Two 5 mm power leads and one 3 mm signal lead run inside a drone's folding arm. At the hinge the arm is two 40 mm aluminium tubes, both sawn at 45° and facing each other. When the arm folds through 130° the leads are drawn across the sawn edges, and we can't have them cut through.

Design a guard for those edges. One tube's bore is 37.6 mm, the other's 38.0 mm, and ideally the same piece fits both. Each sawn end stands back 2.5 mm from the joint plane, measured along the tube, so that is the depth you have in front of the metal. The guard must push in by hand, stay in while leads slide over it and leave them plenty of room. Damp, with spray about. Each aircraft takes eight, so 8,000 a year.

A rubber liner with a lip does it. The lip is cut at the same 45° and fills the 2.5 mm in front of the tube, so the two guards meet when the arm is open. At 39.6 mm across it covers the wall all but the outermost 0.2 mm. Its inner edge has a 1.2 mm radius, because that is what the leads bend over.

The liner is 38.4 mm outside. That gives 0.8 mm of squeeze in the smaller bore and 0.4 mm in the larger, so one piece fits both with no glue. It reaches 11.5 mm into the tube beyond the lip. The 34 mm bore leaves the leads free.

EPDM is soft against insulation and stands damp. I compression-mould it with the parting just behind the lip, which keeps flash off the edge that the leads touch.

CAD program (FreeCAD, mm):

```python
"""Edge guard. A rubber liner whose rounded lip covers a tube's mitre, so that the leads touch no metal at the fold.
x runs along the tube's axis and out of its sawn end; the joint plane crosses that axis at x = 27, not at the origin."""

import math
import FreeCAD as App
import Part
from FreeCAD import Vector

TUBE_D = 40
SCARF = 27
GUARD_LIP, GUARD_L, GUARD_D, GUARD_BORE = 2.5, 14, 38.4, 34


def rod(start, end, d):
    """A round bar, d across."""
    way = Vector(*end) - Vector(*start)
    return Part.makeCylinder(d / 2, way.Length, Vector(*start), way)


def scarf_slab(low, high):
    """The space between two planes parallel to the joint, shifted from it by low and high along x."""
    size = 4 * TUBE_D
    slab = Part.makeBox((high - low) / math.sqrt(2), size, size, Vector(0, -size / 2, -size / 2))
    slab.Placement = App.Placement(Vector(SCARF + low, 0, 0), App.Rotation(Vector(0, 0, 1), 45)) * slab.Placement
    return slab


def on_lip_bore(edge):
    return all(
        abs(v.X + v.Y - SCARF) < 1e-3 and math.hypot(v.Y, v.Z) < GUARD_BORE / 2 + 0.1
        for v in edge.Vertexes
    )


ends = (-SCARF, 0, 0), (2 * SCARF, 0, 0)
lip = rod(*ends, TUBE_D - 2 * 0.2).common(scarf_slab(-GUARD_LIP, 0))
sleeve = rod(*ends, GUARD_D).common(scarf_slab(-GUARD_L, -GUARD_LIP))
guard = lip.fuse(sleeve).cut(rod(*ends, GUARD_BORE)).removeSplitter()
guard = guard.makeFillet(1.2, [e for e in guard.Edges if on_lip_bore(e)])

result = guard
Part.show(result)
```
